- Catches the wind in a two-scoop vertical turbine, held between two end plates.
- Datum: the centre of the scoop's arc, angles from its inner edge, z = 0 at the lower plate's inner face.
- End plates: 1 mm thick, inner faces at z = 0 and z = 355. For this scoop, each has four slots 1 wide on radius 75.7, 12.2 degrees long between the centres of their round ends, centred at 10, 60, 110 and 160 degrees. The plates' rims end at 174 degrees.
- The turbine's axis is 56 from the datum, at 20 degrees.
- Loads: 44 N of wind over the scoop, and its own pull outward at 1,050 rpm.
- Rain must not collect in it.
- 3,000 a year.

I make it of 0.5 mm 5052 sheet: one laser-cut blank, rolled to a single outer radius of 76 over 170 degrees, then painted. It weighs about 107 g, so at 1,050 rpm it pulls outward with some 75 N. Added to the wind's 44 N, that is about 15 N on each of eight tabs.

The tabs are part of the sheet, 12 degrees or 16 mm wide. They pass the slots and are folded 6 mm inward over the plates' outer faces, with an inside radius of one thickness. That needs no rivets or loose parts. The alloy is soft enough to fold by hand at assembly.

A notch 4 degrees wide and 2 high in each end, 31 degrees from the inner edge, lets rain out at the bottom.

The model, in OpenSCAD:

```openscad
// Scoop. Rolled about z from its inner edge at +x; the tabs pass through the end plates and are folded inward.

$fn = 96;
ROLL_FN = 400;  // for the large radii about z
eps = 0.01;

SCOOP_R = 76;
SCOOP_T = 0.5;
SCOOP_H = 355;
SCOOP_SPAN = 170;
TAB_ANGLES = [10:50:160];
TAB_SPAN = 12;
TAB_FOLD = 6;
TAB_BEND = 0.5;
// notches that let rain out
DRAIN_AT = 31;
DRAIN_SPAN = 4;
DRAIN_H = 2;
END_T = 1;
TAB_L = END_T - TAB_BEND + PI / 2 * (TAB_BEND + SCOOP_T / 2) + TAB_FOLD - TAB_BEND;  // before it is folded
folded = true;

inner = SCOOP_R - SCOOP_T;

// quarter arc about the centre of the bend
function bend(r, from, to) = [
    for (i = [0:$fn / 4])
        let (a = from + (to - from) * i / ($fn / 4))
        [inner - TAB_BEND + r * cos(a), TAB_BEND - END_T + r * sin(a)]
];

module profile() {
    if (folded)
        polygon(concat(
            [[SCOOP_R, eps]],
            bend(TAB_BEND + SCOOP_T, 0, -90),
            [[inner - TAB_FOLD, -END_T - SCOOP_T], [inner - TAB_FOLD, -END_T]],
            bend(TAB_BEND, -90, 0),
            [[inner, eps]]
        ));
    else
        translate([inner, -TAB_L])
            square([SCOOP_T, TAB_L + eps]);
}

module tab() {
    rotate_extrude(angle = TAB_SPAN, $fn = ROLL_FN)
        profile();
}

module drain() {
    rotate([0, 0, DRAIN_AT - DRAIN_SPAN / 2])
        rotate_extrude(angle = DRAIN_SPAN, $fn = ROLL_FN)
            for (z = [0, SCOOP_H])
                translate([SCOOP_R, z])
                    square([4 * SCOOP_T, 2 * DRAIN_H], center = true);
}

module scoop() {
    difference() {
        union() {
            rotate_extrude(angle = SCOOP_SPAN, $fn = ROLL_FN)
                translate([inner, 0])
                    square([SCOOP_T, SCOOP_H]);
            for (a = TAB_ANGLES)
                rotate([0, 0, a - TAB_SPAN / 2]) {
                    tab();
                    translate([0, 0, SCOOP_H])
                        mirror([0, 0, 1])
                            tab();
                }
        }
        drain();
    }
}

scoop();
```
